Two fans cool a robot's electronics and blow out through its back. A removable cover closes the service opening there and lets the air out.

Datum: the centre of the opening, on the shell's outer face.
- Opening: 202 mm wide, 247 mm high, corners of 15 mm. The shell is 3 mm thick, upright, and curves forward by 10.5 mm at 100 mm aside. The cover must lie flush in it.
- Two ledges behind the shell start 80 mm aside. They have M4 threads square to the shell, about 15° off straight back. Their axes meet its outer face 90 mm aside, 100.5 mm above and below the centre, and their places scatter by a few tenths.
- Fans: 80 mm square, centred 48 mm aside and 47.5 mm below the centre.
- At least 4,000 mm² of open area, with no way in for a finger.
- 100 a year, indoors, in public view.

The cover is a shallow arch of even thickness, which vacuum forming makes well on a simple mould. Painted ABS, 3 mm thick like the shell around it, makes both surfaces meet flush.

The router trims it to 200 x 245 mm with 14 mm corners, so a gap of 1 mm runs round it. It also cuts the outlet: two columns of seven slots, each 64 x 5 mm, at a pitch of 11 mm. Together they open 4,400 mm². A finger doesn't pass 5 mm, and 6 mm of plastic remain between slots.

The columns lie 42 mm aside, 6 mm further in than the fans. At 48 mm the slots would run right up to the ledges; now they end at 74 mm and the air goes free.

Four 5 mm holes take the M4 screws and leave 0.5 mm all round for the scatter.

CAD program (build123d, mm):

```python
"""Torso cover. The origin is on the floor under the robot's middle, with Z up and Y to the rear; the brief's datum is at (0, 156, 937.5)."""

import functools
import math
from bisect import bisect
from itertools import accumulate
from build123d import *

TORSO = [(730, 174, 152, 3, 0, 0), (760, 174, 152, 3, 0, 0), (786, 178, 156, 3, 0, 0), (1128, 178, 156, 3, 0, 0), (1160, 174, 151, 3, 0, 0), (1184, 161, 136, 2.8, 0, 0),
         (1196, 136, 112, 2.5, 0, 0), (1201, 98, 85, 2.15, 0, 0), (1203, 72, 70, 2, 0, 0), (1205, 64, 64, 2, 0, 0), (1211, 62, 62, 2, 0, 0), (1240, 62, 62, 2, 0, 0)]
FRONT, REAR = -1, 1
WALL = 3
DRAFT = math.tan(math.radians(1.5))  # the halves lean in from the side seam
SEAM = 0.6
FAR = 700  # a cut that goes right through
FLOAT = {4: 5, 4.2: 5.5}  # clearance holes that take up the scatter of a formed shell
FAN_X = 48
FAN_Z = 890
TORSO_COVER = (200, 815, 1060)
COVER_R = 14
COVER_EDGE = (10, 22)
VENT = (64, 5)
VENT_PITCH = 11


@functools.cache
def eased(rows):
    """Many rows on curves through the given ones, which never overshoot them. Each ends with how much the skin looks up there."""
    steps = [math.hypot(b[0] - a[0], b[1] - a[1]) for a, b in zip(rows, rows[1:])]
    rates = [[(v - u) / h for u, v in zip(a, b)] for a, b, h in zip(rows, rows[1:], steps)]
    slopes = [rates[0], *([2 * p * q / (p + q) if p * q > 0 else 0 for p, q in zip(a, b)] for a, b in zip(rates, rates[1:])), rates[-1]]
    out = []
    for k, h in enumerate(steps):
        count = max(round(h * 5), 8)
        for t in (i / count for i in range(count)):
            out.append([(1 + 2 * t) * (1 - t) ** 2 * a + t * (1 - t) ** 2 * h * p + t * t * (3 - 2 * t) * b + t * t * (t - 1) * h * q
                        for a, b, p, q in zip(rows[k], rows[k + 1], slopes[k], slopes[k + 1])])
    out.append(list(rows[-1]))
    return [[*row, math.sin(math.atan2(a[1] - b[1], b[0] - a[0]))] for a, row, b in zip([out[0], *out], out, [*out[1:], out[-1]])]


def spot(row, turn, side):
    """A point of a row, `turn` radians round from +X on that side; past the seam it runs straight on."""
    z, a, b, n, drop, slope, up = row
    c, s = math.cos(turn), math.sin(turn)
    r = 1 / abs(c) if s < 0 else (abs(c) ** n + abs(s) ** n) ** (-1 / n)
    u, v = r * c, r * s
    lean, fall = DRAFT * b * v, (slope + (drop - slope) * v) * v * (side == FRONT)
    return Vector((a - lean) * u, b * v * side, z - fall - lean * up * max(u * u, 1 - a / 120))


TURNS = [math.pi * k / 24 for k in range(-1, 26)]


def ring(points):
    """The closed outline through the points of one row."""
    return Wire([Edge.make_spline(points, parameters=list(range(len(points)))), Edge.make_line(points[-1], points[0])])


def outward(below, row, above, turn, side):
    along = spot(row, turn + 1e-4, side) - spot(row, turn - 1e-4, side)
    return along.cross(spot(above, turn, side) - spot(below, turn, side)).normalized() * side


@functools.cache
def lofted(rows, side, wall):
    fine = eased(rows)
    gaps = [math.hypot(b[0] - a[0], b[1] - a[1]) for a, b in zip(fine, fine[1:])]
    heading = [math.atan2(b[1] - a[1], b[0] - a[0]) for a, b in zip(fine, fine[1:])]
    steps = [min(max(0.25 * g / (abs(q - p) + 1e-9), 2.5), 20) for g, p, q in zip(gaps, heading, [*heading[1:], heading[-1]])]
    for k in [*range(1, len(steps)), *range(len(steps) - 1, 0, -1)]:  # the step between two rows changes gently
        steps[k], steps[k - 1] = min(steps[k], steps[k - 1] + 0.15 * gaps[k]), min(steps[k - 1], steps[k] + 0.15 * gaps[k])
    run = [0, *accumulate(g / h for g, h in zip(gaps, steps))]
    count, rings = math.ceil(run[-1]), []
    for k in [*(bisect(run, run[-1] * i / count) - 1 for i in range(count)), len(fine) - 1]:  # closer rows where the outline turns
        below, row, above = fine[max(k - 1, 0)], fine[k], fine[min(k + 1, len(fine) - 1)]
        points = [spot(row, t, side) - outward(below, row, above, t, side) * wall for t in TURNS]
        if k in (0, len(fine) - 1):  # flat ends
            tilt = DRAFT * side * row[-1]
            level = sum(p.Z + tilt * p.Y for p in points) / len(points)
            points = [Vector(p.X, p.Y, level - tilt * p.Y) for p in points]
        rings.append(ring(points))
    return Solid.make_loft(rings)


def skin(rows, side, wall=0.0):
    """The solid inside a skin, `wall` under its surface: the front half or the rear half; both run past the seam."""
    return lofted(tuple(rows), side, wall)


def on_skin(rows, z, side, x=None, y=None, wall=0.0):
    """The place on a skin at that height and that x (or y, on the +X side), with its z outward."""
    fine = eased(tuple(rows))
    k = bisect([r[0] for r in fine], z)
    row = [p + (q - p) * (z - fine[k - 1][0]) / (fine[k][0] - fine[k - 1][0]) for p, q in zip(fine[k - 1], fine[k])]
    low, high = 0, math.pi / 2
    for _ in range(40):
        turn = (low + high) / 2
        p = spot(row, turn, side)
        low, high = (turn, high) if (p.X > abs(x) if y is None else abs(p.Y) < abs(y)) else (low, turn)
    turn = math.pi - turn if y is None and x < 0 else turn
    out, p = outward(fine[k - 1], row, fine[k], turn, side), spot(row, turn, side)
    return Plane(Vector(p.X, p.Y, z) - out * wall, x_dir=Vector(0, 0, 1).cross(out), z_dir=out).location


BEHIND = (0, 1, 0)


def pierce(places, d, reach=6):
    """Holes through a shell."""
    with Locations(*places):
        Cylinder(d / 2, 2 * reach, mode=Mode.SUBTRACT)


def upright(y):
    """For a plate that stands across the robot, its own z forward from y."""
    return Plane.XZ.offset(-y).location


def cover_screws(rows, cover):
    width, low, top = cover
    return [on_skin(rows, z, REAR, x) for x in (width / 2 - COVER_EDGE[0], COVER_EDGE[0] - width / 2) for z in (low + COVER_EDGE[1], top - COVER_EDGE[1])]


def cover_outline(cover, grow=0):
    width, low, top = cover
    with BuildSketch() as s:
        with Locations((0, (low + top) / 2)):
            RectangleRounded(width + 2 * grow, top - low + 2 * grow, COVER_R + grow)
    return s.sketch


TORSO_VENTS = (FAN_X - 6, FAN_Z, 7)


def vents(half_pitch, z, count):
    with BuildSketch() as s:
        with Locations((0, z)), GridLocations(2 * half_pitch, VENT_PITCH, 2, count):
            SlotOverall(*VENT)
    return s.sketch


rows = TORSO
cover = TORSO_COVER
slots = TORSO_VENTS

with BuildPart() as p:
    add(skin(rows, REAR))
    extrude(upright(SEAM) * cover_outline(cover), FAR, dir=BEHIND, mode=Mode.INTERSECT)
    add(skin(rows, REAR, WALL), mode=Mode.SUBTRACT)
    extrude(Plane.XZ * vents(*slots), FAR, dir=BEHIND, mode=Mode.SUBTRACT)
    pierce(cover_screws(rows, cover), FLOAT[4])

result = p.part
```
